- Job: carries the three arm drives of a ceiling-hung delta robot and bolts to the frame above.
- Datum: centre of the top face. Each limb has a radial line; the limbs repeat at 120°: front, right and rear, anticlockwise seen from above. "Aside" is measured to the right of that line, seen from above and looking outward.
- Drive bracket below: three M8 threads 31.5 aside, 165, 220 and 275 mm out; 6 mm dowels at 191 and 249 out.
- Two cover rails below: M5 threads 72 and 150 aside, 150.3 and 289.7 out.
- Frame above: M10 bolts 62 and 122 aside, 265 out.
- Socket block at the side: two M5 screws, 214 and 274 out, 12.5 below the top; its sheet bears 158 aside.
- The arm swings on the radial line, 12.5 mm to each side.
- Cables and a hose pass through the centre; their bar needs M4 threads on a 104 mm circle.
- Cable clip and earth lug below: an M5 thread each. The clip's is on the right limb, 120 out and 36 to the left of the line; the lug's is on the front limb, 88 out and 30 to the left, on bare metal.
- Three M12 lifting eyes; robot 63 kg.
- Load: 267 N m from each drive, about an axis square to the radial line.
- 120 a year, dry hall.

All neighbours meet flat faces or straight edges, so a flat 25 mm plate of 6061-T6 does the job. It is routed to outline, then drilled in a jig that locates in the centre bore.

Three lobes, 142 mm wide and ending 300 mm out, reach over the drives. Each starts 16 mm aside, which leaves 3.5 mm to the arm's flank. Across two M10 holes a lobe keeps 122 mm of width: 267,000 / (122 × 25²/6) = 21 MPa, so thickness serves stiffness and threads more than strength.

The bracket and rail screws go in from above with sunk heads, which leaves the top clear for the frame. An M8 head sinks 8.5 mm and keeps 16.5 mm under it. The dowel holes are 5.98 mm for a press fit, so the plate holds the dowels and the brackets can be lifted off them.

The centre bore is 95 mm, which leaves a ledge for the six M4 threads. The lobes' inner corners have a 7 mm radius for the router.

The part in build123d (millimetres):

```python
"""Base plate."""

import math
from build123d import *

LIMBS = (0, 120, 240)  # front, right and rear limb
SHOULDER_R, SHOULDER_DROP = 220, 100  # shoulder axis: from the centre, under the plate's top
PLATE_T, PLATE_EDGE, LOBE_END, LOBE_SIDE = 25, 158, 300, 16
PLATE_NOTCH_R, PLATE_CORNER_R, PLATE_TIP_R = 7, 3, 0.5  # a lobe's root, its corner beside the arm, and the one at the cover
CENTRE_BORE, CENTRE_RECESS, CENTRE_RECESS_H, CENTRE_PCD = 95, 112, 5, 104
EYE_R = 147
MOUNT_X, MOUNT_Z = 45, (62, 122)  # M10 threads for the ceiling frame
CLIP_AT, EARTH_AT = (22, -120), (30, -88)  # under the plate: cable clip of the right limb, earth screw
BRACKET_Z, BRACKET_T = 19, 25
BRACKET_SCREWS, BRACKET_DOWELS = (-55, 0, 55), (-29, 29)
BRACKET_MID = BRACKET_Z + BRACKET_T / 2
DOWEL_D, DOWEL_PRESS = 6, 0.02
RAIL_W = 12
RAIL_SCREWS = (72, 150)
COVER_HALF = 79
COVER_WALL = 3
COVER_PLAY = 0.3
BRACKET_HALF = COVER_HALF - COVER_WALL - COVER_PLAY
RAIL_X = BRACKET_HALF - RAIL_W / 2
BLOCK_SCREWS = ((-6, 87.5), (54, 87.5))
HEAD_SEAT = {5: (9.5, 5.5), 6: (11, 6.5), 8: (14.5, 8.5)}  # counterbores for cap screws
CLIP_X = 14
PITCH = {3: 0.5, 4: 0.7, 5: 0.8, 6: 1, 8: 1.25, 10: 1.5, 12: 1.75}
CLEAR = {3: 3.4, 4: 4.5, 5: 5.5, 6: 6.6, 8: 9}
THREAD_DEPTH = {"bracket": 16, "cover": 10, "edge": 14, "reducer": 16, "motor": 18, "stud": 20.5, "wrist": 7, "port": 8, "clip": 10, "tool": 7}
LEAD_IN = 0.5
EDGE_BREAK = 0.3
DOWN = (Align.CENTER, Align.CENTER, Align.MAX)


def polar(radius, angle):
    return radius * math.cos(math.radians(angle)), radius * math.sin(math.radians(angle))


def ring_of(pcd, count, start=0):
    return [polar(pcd / 2, start + 360 * k / count) for k in range(count)]


def each_limb(points):
    """Points of the front limb's plan, repeated for all three limbs."""
    return [tuple(Vector(*p).rotate(Axis.Z, a))[:2] for a in LIMBS for p in points]


def plan(x, z):
    """A point of the front limb, seen from above: x outward from the shoulder axis, z aside from the radial line."""
    return -z, -SHOULDER_R - x


def facing(origin, outward):
    return Location(Plane(origin, z_dir=outward))


def bore(d, depth):
    Cylinder(d / 2, depth, align=DOWN, mode=Mode.SUBTRACT)


def tapped(d, depth):
    """A blind thread, drilled three pitches deeper."""
    bore(d, depth)
    bore(round(d - PITCH[d], 1), depth + 3 * PITCH[d])


def lead_in(d, size=LEAD_IN):
    Cone(d / 2 - size, d / 2 + size, 2 * size, align=DOWN, mode=Mode.SUBTRACT)


def cap_seat(d, depth):
    bore(CLEAR[d], depth)
    bore(*HEAD_SEAT[d])


PLATE_BRACKET_SCREWS = each_limb([plan(x, BRACKET_MID) for x in BRACKET_SCREWS])
PLATE_DOWELS = each_limb([plan(x, BRACKET_MID) for x in BRACKET_DOWELS])
PLATE_RAIL_SCREWS = each_limb([plan(s * RAIL_X, z) for s in (-1, 1) for z in RAIL_SCREWS])
PLATE_MOUNTS = each_limb([plan(MOUNT_X, z) for z in MOUNT_Z])
PLATE_EYES = each_limb([(-EYE_R, 0)])
PLATE_UNDER = [tuple(Vector(CLIP_AT[0] + CLIP_X, CLIP_AT[1]).rotate(Axis.Z, LIMBS[1]))[:2], EARTH_AT]
PLATE_EDGE_HOLES = [Rot(0, 0, a) * facing((*plan(x, PLATE_EDGE), y - SHOULDER_DROP), (-1, 0, 0)) for a in LIMBS for x, y in BLOCK_SCREWS]


def plate_outline():
    notch = (-LOBE_SIDE, -(PLATE_EDGE + LOBE_SIDE / 2) / math.cos(math.radians(30)))
    corners = [(-PLATE_EDGE, -LOBE_END), (-LOBE_SIDE, -LOBE_END), notch]
    with BuildSketch() as outline:
        Polygon(*each_limb(corners), align=None)
        for corner, radius in zip(corners, (PLATE_TIP_R, PLATE_CORNER_R, PLATE_NOTCH_R)):
            fillet([v for v in outline.vertices() if abs(math.hypot(v.X, v.Y) - math.hypot(*corner)) < 1e-3], radius)
    return outline.sketch


with BuildPart() as plate:
    extrude(plate_outline(), -PLATE_T)
    bore(CENTRE_BORE, PLATE_T)
    bore(CENTRE_RECESS, CENTRE_RECESS_H)
    with Locations(ring_of(CENTRE_PCD, 6, 30)):
        bore(4, PLATE_T)
    with Locations(PLATE_BRACKET_SCREWS):
        cap_seat(8, PLATE_T)
    with Locations(PLATE_RAIL_SCREWS):
        cap_seat(5, PLATE_T)
    with Locations(PLATE_DOWELS):
        bore(DOWEL_D - DOWEL_PRESS, PLATE_T)
        lead_in(DOWEL_D - DOWEL_PRESS, EDGE_BREAK)
    for points, d in ((PLATE_MOUNTS, 10), (PLATE_EYES, 12)):
        with Locations(points):
            bore(d, PLATE_T)
    with Locations([facing((*p, -PLATE_T), (0, 0, -1)) for p in PLATE_UNDER]):
        tapped(5, THREAD_DEPTH["clip"])
    with Locations(PLATE_EDGE_HOLES):
        tapped(5, THREAD_DEPTH["edge"])

result = plate.part
```
